This member spans the two hinges of a drone's folding spray boom. Measure from the root pivot along the boom. The root fitting has a round socket, 16.1 mm across at its floor and 16.9 mm at its mouth, whose floor lies 14 mm behind the pivot, and the M5 pivot screw itself crosses the socket. The middle hinge has a like socket with its floor at 285 mm and an M3 cross bolt at 266 mm, parallel to the pivot. Both bolts lie level, and the tube is glued into both sockets. A spray nozzle is clamped on at 41 mm. The outer boom hangs from the far end, so bending near the root reaches about 2 N m in a climb. The sprayer is rented out and gets knocked; 2,000 are needed a year.

The sockets settle the outside at 16 mm and the length at 14 + 285 = 299 mm; wall and material are mine. I take 7075-T6 tube with a 1 mm wall, sawn, drilled and anodised. Carbon would be lighter, but this piece weighs only about 40 g, and aluminium costs less.

The section modulus is 166 mm³, so 2 N m gives 12 MPa. Flight loads are small, and the strong alloy is there for knocks in handling.

Two holes go through both walls: 5.2 mm at 14 mm from the root end for the pivot, and 3.2 mm at 280 mm for the cross bolt. Both run level, so they cut the walls at mid-height, where bending from the boom's weight stresses the tube least. They're drilled parallel, which keeps the two hinge axes in line.

CAD program (build123d, mm):

```python
"""Inner boom tube, along z. Its root end is at z = 0, 14 mm behind the root pivot; x is level."""

import math
from build123d import *

RIVET_HOLE = 3.3
ARM_Z = 482  # height of the arms' plane
HINGE_R, MOTOR_R = 296, 650
SKID_Z = 16
LEG_Y = 70
LEG_LEAN = 21
INNER_D, INNER_WALL, INNER_FROM, INNER_L = 35, 1.5, 72, 212
OUTER_D, OUTER_WALL, OUTER_FROM, OUTER_L = 30, 1, 299, 343
LEG_D, LEG_WALL, LEG_FROM, LEG_L = 20, 1, 13, 425
SKID_L = 470
BOOM_D, BOOM_WALL, BOOM_INNER_L, BOOM_OUTER_L = 16, 1, 299, 316
TRAY_ROWS = ((0, 0, 0, 0, 0), (-33, 3, 3, 3, 3), (-48, 16, 8, 8, 17))  # the drone's lower shell; only its last height is used here
TRAY_Z = TRAY_ROWS[-1][0]
LOCATOR_R = 88
ROOT_RIVET_X, TIP_RIVET_X, TIP_RIVET_ANGLE = (-47, -32), 10.5, 65
PEG_X = -28
PEG_D = 4
SOCKET_BOLT = 38
TEE_BOLT = 32
CLAMP_WALL = 3
EYE_TAIL = 17
MID_X = 296
KNUCKLE_BOLT = 30
KNUCKLE_FLOOR = 11


def sin(angle):
    return math.sin(math.radians(angle))


def cos(angle):
    return math.cos(math.radians(angle))


def tan(angle):
    return math.tan(math.radians(angle))


BOTH = (-1, 1)
BELLY_Z = ARM_Z + TRAY_Z
LEG_TOP = (BELLY_Z - SKID_Z) / cos(LEG_LEAN)
BOOM_INNER_FROM = CLAMP_WALL - EYE_TAIL
CUT = Mode.SUBTRACT


def facing(at, way):
    return Plane(origin=at, z_dir=way)


def turned(profile, on=Plane.XY, mode=Mode.ADD, arc=360):
    """A profile of (diameter, height) revolved about the plane's normal."""
    face = Face(Wire.make_polygon([(d / 2, 0, z) for d, z in profile]))
    return add(on * Solid.revolve(face, arc, Axis.Z), mode=mode)


def posts(points, d, start, end, draft=0, on=Plane.XY, mode=Mode.ADD):
    """Round bosses, d across at start."""
    profile = [(0, start), (d, start), (d - 2 * abs(end - start) * tan(draft), end), (0, end)]
    one = turned(profile, mode=Mode.PRIVATE).solid()
    return add([on.location * Pos(x, y) * one for x, y in points], mode=mode)


def holes(points, d, start, end, draft=0, on=Plane.XY):
    return posts(points, d, start, end, draft, on, CUT)


CENTRE = [(0, 0)]
TUBES = {
    "inner arm": (INNER_D, INNER_WALL, INNER_L, [(LOCATOR_R - INNER_FROM, 90, 4.2, False),
                                                 *((HINGE_R + x - INNER_FROM, angle, RIVET_HOLE, False) for x in ROOT_RIVET_X for angle in (0, 180))]),
    "outer arm": (OUTER_D, OUTER_WALL, OUTER_L, [(MOTOR_R + PEG_X - OUTER_FROM, -90, PEG_D + 0.2, False),
                                                 *((HINGE_R + TIP_RIVET_X - OUTER_FROM, s * TIP_RIVET_ANGLE, RIVET_HOLE, False) for s in BOTH)]),
    "leg": (LEG_D, LEG_WALL, LEG_L, [(TEE_BOLT - LEG_FROM, 0, 3.2, True), (LEG_TOP - SOCKET_BOLT - LEG_FROM, 90, 3.2, True)]),
    "skid": (LEG_D, LEG_WALL, SKID_L, [(SKID_L / 2 + s * LEG_Y, 0, 3.2, True) for s in BOTH]),
    "inner boom": (BOOM_D, BOOM_WALL, BOOM_INNER_L, [(-BOOM_INNER_FROM, 0, 5.2, True), (MID_X - KNUCKLE_BOLT - BOOM_INNER_FROM, 0, 3.2, True)]),
    "outer boom": (BOOM_D, BOOM_WALL, BOOM_OUTER_L, [(KNUCKLE_BOLT - KNUCKLE_FLOOR, 0, 3.2, True)]),
}


def tube(d, wall, length, cross_holes):
    with BuildPart() as piece:
        with BuildSketch():
            Circle(d / 2)
            Circle(d / 2 - wall, mode=CUT)
        extrude(amount=length)
        for z, angle, hole, through in cross_holes:
            holes(CENTRE, hole, d, -d * through, on=facing((0, 0, z), (cos(angle), sin(angle), 0)))
    return piece.part


result = tube(*TUBES['inner boom'])
```
